- Moving frame of a rack lift, 60 mm stroke. It carries the turntable's bearing and drive.
- Datum: turntable axis; x right, y rearward, in mm.
- On top: the bearing's fixed ring, 250 to 310 diameter; eight M8 and two 8 mm dowels on a 276 circle. It needs a flat seat.
- Below: four link lugs at x ±103 to ±118, y −97 and 118; two guide sockets with 36 mm spigots at (±120, −35).
- Turn drive from below at (−54, −218): 50 mm pilot, four M6 on a 70 circle.
- Sensor bracket: two M5 at (−5, −246) and (−5, −224).
- A lamp 68 across enters the middle from below. A 196 mm window lies over it, on four M4 on a 170 circle.
- Loads: 4.9 kN down, up to 50 off centre; 440 N m about the axis, 420 tilting; 2,300 N at each guide.
- 1,000 yearly.

The lugs lie 147 and 162 mm from the axis, just outside the bearing's screws at 138 mm, so the plate bends little between them. A flat 10 mm plate of S355 will do.

Lugs and sockets are welded on, which warps it. So the blank is laser-cut from 12 mm plate, and its top is faced down to 10 afterwards to give the bearing a flat seat. A middle island of 200 mm stays at 12. Four 9 mm holes there hold the plate down while it is faced, and the window later covers them.

Four of the bearing's M8 holes, at (±98, ±98), lie only 1.4 mm from the lugs' inner faces, and a weld along the whole of these faces would run over them. So the weld drawing leaves the inner faces bare for 10 mm to each side of these holes' centres. The rear lugs' front corners fall within that length, so the weld across their front ends stops 5 mm short of the inner face. Of the lugs' 48 mm, the inner faces keep 28 mm of weld at the front and 35 at the rear.

The outline joins a 314 mm circle under the bearing, a 260 × 279 mm rectangle over the lugs and a tongue to y −258 for the turn drive. The drive's pilot is bored after welding, because it sets the gear's centre distance. The central hole is 80 mm, 6 mm clear all round the lamp.

The model, in CadQuery:

```python
"""Lift plate."""

import math
import cadquery as cq

PLATE = 10
BOSS_D = 36
STROKE = 60
ARM = 70
THROW = STROKE / 2
ARM_RUN = math.sqrt(ARM**2 - THROW**2)
SHAFT_Y = (-160, 55)
TIP_Y = [y + ARM_RUN for y in SHAFT_Y]
LINK_X = 120
LIFT_BORE = 80
WINDOW_PCD = 170
FACED, UNFACED_D, LIFT_CLAMPS = 2, 200, [(0, -85), (85, 0), (0, 85), (-85, 0)]  # the top is faced after welding, all but the middle, where it is screwed down
GUIDES = [(-120, -35), (120, -35)]
MODULE = 3
PINION_TEETH = 20
RING_TEETH = 130
PINION_ANGLE = 256
CENTRES = MODULE * (PINION_TEETH + RING_TEETH) / 2
PINION_AT = (CENTRES * math.cos(math.radians(PINION_ANGLE)), CENTRES * math.sin(math.radians(PINION_ANGLE)))
TURN_PILOT = 50
TURN_PCD = 70
TURN_SKEW = PINION_ANGLE - 270  # the motor lies along the ring's tangent
RING_RACE = 310
RING_INNER_PCD = 276
ZERO_SCREWS = [(-5, -246), (-5, -224)]
CLEAR = {3: 3.4, 4: 4.5, 5: 5.5, 6: 6.6, 8: 9, 10: 11}


def polar(radius, angle, about=(0, 0)):
    return about[0] + radius * math.cos(math.radians(angle)), about[1] + radius * math.sin(math.radians(angle))


def circle_of(pcd, count, start=0, about=(0, 0)):
    return [polar(pcd / 2, start + 360 * k / count, about) for k in range(count)]


def corner(x, y):
    """Selects the upright edge of the plate at a corner."""
    return cq.selectors.NearestToPointSelector((x, y, PLATE / 2))


RING_INNER_SCREWS = circle_of(RING_INNER_PCD, 8)  # beside four of them the lugs' inner faces stay unwelded, 10 mm to each side
RING_DOWELS = circle_of(RING_INNER_PCD, 2, 67.5)
TURN_SCREWS = circle_of(TURN_PCD, 4, 45 + TURN_SKEW, PINION_AT)
WINDOW_SCREWS = circle_of(WINDOW_PCD, 4, 45)

wings = (
    cq.Workplane("XY", origin=(0, sum(TIP_Y) / 2, 0))
    .rect(2 * (LINK_X + PLATE), TIP_Y[1] - TIP_Y[0] + 2 * 32)
    .extrude(PLATE)
    .edges("|Z")
    .fillet(12)
)

# carries the turn drive
tongue = (
    cq.Workplane("XY")
    .polyline([(-112, -110), (-96, -258), (4, -258), (4, -200), (50, -130)])
    .close()
    .extrude(PLATE)
    .edges(corner(-96, -258))
    .fillet(16)
    .edges(corner(4, -258))
    .fillet(8)
    .edges(corner(4, -200))
    .fillet(20)
)

plate = (
    cq.Workplane("XY")
    .circle(RING_RACE / 2 + 2)
    .extrude(PLATE)
    .union(wings)
    .union(tongue)
    .union(cq.Workplane("XY").circle(UNFACED_D / 2).extrude(PLATE + FACED))
)

result = (
    plate.faces(">Z")
    .workplane(origin=(0, 0, 0))
    .hole(LIFT_BORE)
    .pushPoints(LIFT_CLAMPS)
    .hole(CLEAR[8])
    .pushPoints(RING_INNER_SCREWS)
    .hole(8)
    .pushPoints(ZERO_SCREWS)
    .hole(5)
    .pushPoints(WINDOW_SCREWS)
    .hole(4)
    .pushPoints(RING_DOWELS)
    .hole(8)
    .pushPoints([PINION_AT])
    .hole(TURN_PILOT)
    .pushPoints(TURN_SCREWS)
    .hole(CLEAR[6])
    .pushPoints(GUIDES)
    .hole(BOSS_D + 0.2)
)
```
